A 190 g two-legged robot walks by rolling its ankles, and this is its left foot. Datum: the floor under the ankle axis, which runs along y, 18.2 up; +x is outward; mm.

The leg is 16.4 wide and spans y −13 to 13; from its lower end to 10 above the axis its rear is cut back to y 12.3, so that the foot can go on from below, 1.4 forward of its place. Its lower corners swing 12.8 about the axis, over ±70°. In front it has a 4.3 peg, 3.2 long. Behind, the servo's collar ends at y 15.55 and its 4.8 spline at 18.55. A single-arm horn goes on the spline: hub 7.2, arm 1.6 thick and 12 long, rear face y 19.95, with a 2×6 screw 8.5 out.

To push off, the foot rolls 48° onto its outer edge and must hold the axis 35 up. It also turns ±45° about the vertical through the datum, 25 from its mirrored twin's boundary. Load: 25 N down. Dry desks; 300 a year.

Push-off sets the outer reach. With the sole's edge 31.7 mm out and chamfered 0.8, a 48° roll gives 30.9·sin 48° + 18.2·cos 48° = 35 mm. The inner side reaches only 10.3 mm, and with R4 corners the heel reaches 24 mm sideways from the turning axis at 45°, inside the 25 mm boundary. The sole is 42 × 48.5 × 5 mm.

Two 3.6 mm cheeks straddle the leg. The front one has a 4.7 mm hole for the peg and a groove down to it. The rear one has a slot for the shaft and a pocket for the horn, which goes in from behind and points down. The horn's screw needs 4.4 mm of plastic, but the cheek has only 1.2 mm under the horn, so a 3.2 mm pad backs it.

The foot is PLA, printed sole down, with the pivot drilled for a round bearing. A small blend joins the cheeks to the sole.

CAD program (build123d, mm):

```python
"""Left foot. Origin on the floor under the ankle axis; the sole reaches out to +x."""

from build123d import *

ANKLE_Z = 18.2
SERVO_DOWN = 15.9  # case bottom
SERVO_PLAY = 0.25  # each side, in its pocket
COLLAR_TOP = 10.8
SPLINE_D = 4.8  # 21-tooth micro servo spline, M2 centre thread
HORN_SEAT = COLLAR_TOP + 0.5
HORN_H = 3.9
HORN_T = 1.6
HUB_D = 7.2
HORN_ROOT_W, HORN_TIP_W = 5.4, 4.2
HORN_REACH = 12
HORN_SCREW_R = 8.5
HORN_PLAY = 0.2  # each side, in its pocket
PILOT_20 = 1.6
SLEEVE_D = 26
SLEEVE_FRONT = 1.6
POCKET_FRONT = SLEEVE_FRONT - SLEEVE_D / 2
EAR_Y = POCKET_FRONT + SERVO_PLAY + SERVO_DOWN
PEG_L = 3.2
CHEEK_T = 3.6
FORK_FRONT = -SLEEVE_D / 2 - 0.4 - CHEEK_T
HORN_SINK = 0.8  # the horn lies this deep under the rear cheek's face
FORK_REAR = EAR_Y + HORN_SEAT + HORN_H + HORN_SINK
HORN_FLOOR = FORK_REAR - HORN_SINK - HORN_T
PIVOT_D, PIVOT_EASE = 4.7, 0.4
FORK_SHIFT = 1.4  # the peg goes down its groove this far back, then forward into its hole
GROOVE_FLOOR = -SLEEVE_D / 2 - PEG_L + FORK_SHIFT - 0.2
GROOVE_MOUTH = 5.6
PAD_FROM, PAD_T = 6.6, 3.2  # thickening behind the horn's screw
EDGE_R = 1.2
SOLE_W = 42
SOLE_T = 5
SOLE_R = 4
TOE = 5.5
HEEL = 5.2
CHEEK_W = 20.6
CHEEK_TOP = 9.8  # above the ankle axis
CHEEK_R = 8
RAMP_W, RAMP_H = 3.8, 4.2
ROOT_R = 1  # blend of the cheeks into the sole
CHEEK_HOLE_D, CHEEK_HOLE_DROP = 2, 7.4
UP = (Align.CENTER, Align.CENTER, Align.MIN)
DOWN = (Align.CENTER, Align.CENTER, Align.MAX)


def across(y):
    """The plane at that y, with x to the right and z up; its normal points to the front."""
    return Plane.XZ.offset(-y)


def horn_outline(play=0):
    with BuildSketch() as outline:
        Circle(HUB_D / 2 + play)
        tip = HORN_REACH - HORN_TIP_W / 2
        root, end = HORN_ROOT_W / 2 + play, HORN_TIP_W / 2 + play
        Polygon((0, -root), (tip, -end), (tip, end), (0, root), align=None)
        with Locations((tip, 0)):
            Circle(end)
    return outline.sketch


def fork_cuts(height, horn_angle):
    """What a fork loses about its axis: peg hole and groove in front; shaft slot, horn pocket and pilot behind."""
    front_inside, rear_inside = FORK_FRONT + CHEEK_T, FORK_REAR - CHEEK_T
    with BuildPart() as cuts:
        with BuildSketch(across(FORK_FRONT)):
            Circle(PIVOT_D / 2)
        extrude(amount=-CHEEK_T)
        with Locations(across(FORK_FRONT)):
            Cone(PIVOT_D / 2, PIVOT_D / 2 + PIVOT_EASE, PIVOT_EASE, align=DOWN)
        with BuildSketch(across(front_inside)):
            Polygon((PIVOT_D / 2, 0), (GROOVE_MOUTH / 2, height), (-GROOVE_MOUTH / 2, height), (-PIVOT_D / 2, 0), align=None)
        extrude(amount=front_inside - GROOVE_FLOOR)
        with BuildSketch(across(rear_inside)):
            Circle(HUB_D / 2 + HORN_PLAY)
            Polygon((SPLINE_D / 2 + 0.2, 0), (GROOVE_MOUTH / 2, height), (-GROOVE_MOUTH / 2, height), (-SPLINE_D / 2 - 0.2, 0), align=None)
        extrude(amount=-CHEEK_T)
        with BuildSketch(across(FORK_REAR)):
            add(horn_outline(HORN_PLAY), rotation=horn_angle)
        extrude(amount=FORK_REAR - HORN_FLOOR)
        with BuildSketch(across(FORK_REAR)):
            with PolarLocations(HORN_SCREW_R, 1, horn_angle):
                Circle(PILOT_20 / 2)
        extrude(amount=CHEEK_T + PAD_T)
    return cuts.part


front, rear = FORK_FRONT - TOE, FORK_REAR + HEEL
side = CHEEK_W / 2
with BuildSketch() as cheek:
    Polygon((-side, 1.5), (side + RAMP_W, 1.5), (side + RAMP_W, SOLE_T), (side, SOLE_T + RAMP_H), (side, ANKLE_Z + CHEEK_TOP), (-side, ANKLE_Z + CHEEK_TOP), align=None)
    fillet(cheek.vertices().group_by(Axis.Y)[-1], CHEEK_R)
with BuildPart() as foot:
    extrude(across(FORK_FRONT) * cheek.sketch, amount=CHEEK_T, dir=(0, 1, 0))
    extrude(across(FORK_REAR) * cheek.sketch, amount=CHEEK_T, dir=(0, -1, 0))
    rims = foot.edges().group_by(Axis.Y)
    fillet([e for e in rims[0] + rims[-1] if e.center().Z > SOLE_T], EDGE_R)
    with BuildPart(mode=Mode.PRIVATE) as sole:
        with BuildSketch():
            with Locations((-side, front)):
                RectangleRounded(SOLE_W, rear - front, SOLE_R, align=(Align.MIN, Align.MIN))
        extrude(amount=SOLE_T)
        fillet(sole.edges().group_by(Axis.Z)[-1], 1.6)
        chamfer(sole.edges().group_by(Axis.Z)[0], 0.8)
    add(sole.part)
    with BuildPart(mode=Mode.PRIVATE) as blends:  # they run out toward both ends
        with BuildSketch(Plane.YZ):
            for y, way in ((FORK_FRONT, -1), (FORK_REAR, 1)):
                with Locations((y, SOLE_T)):
                    Rectangle(2 * ROOT_R, ROOT_R, align=(Align.CENTER, Align.MIN))
                with Locations((y + way * ROOT_R, SOLE_T + ROOT_R)):
                    Circle(ROOT_R, mode=Mode.SUBTRACT)
        extrude(amount=CHEEK_W, both=True)
        with BuildSketch(Plane.XY.offset(SOLE_T)):
            with Locations((EDGE_R / 2 - side, FORK_FRONT - ROOT_R)):
                RectangleRounded(CHEEK_W + RAMP_W - 1.5 * EDGE_R, FORK_REAR - FORK_FRONT + 2 * ROOT_R, SOLE_R, align=(Align.MIN, Align.MIN))
        extrude(amount=ROOT_R, mode=Mode.INTERSECT)
    add(blends.part)
    with BuildSketch(across(FORK_FRONT + CHEEK_T)):  # ramp between the cheeks, hollowed for the leg's swing
        Polygon((3, SOLE_T), (side + RAMP_W, SOLE_T), (side, SOLE_T + RAMP_H), (3, SOLE_T + RAMP_H), align=None)
        with Locations((0, ANKLE_Z)):
            Circle(ANKLE_Z - SOLE_T + 0.4, mode=Mode.SUBTRACT)
    extrude(amount=-(FORK_REAR - FORK_FRONT - 2 * CHEEK_T))
    with Locations((0, FORK_REAR - CHEEK_T - PAD_T / 2, SOLE_T)):
        Box(8, PAD_T, ANKLE_Z - PAD_FROM - SOLE_T, align=UP)
    with Locations((0, 0, ANKLE_Z)):
        add(fork_cuts(CHEEK_TOP, -90), mode=Mode.SUBTRACT)
    with BuildSketch(across(FORK_FRONT)):
        with Locations((0, ANKLE_Z - CHEEK_HOLE_DROP)):
            Circle(CHEEK_HOLE_D / 2)
    extrude(amount=-CHEEK_T, mode=Mode.SUBTRACT)

result = foot.part
```
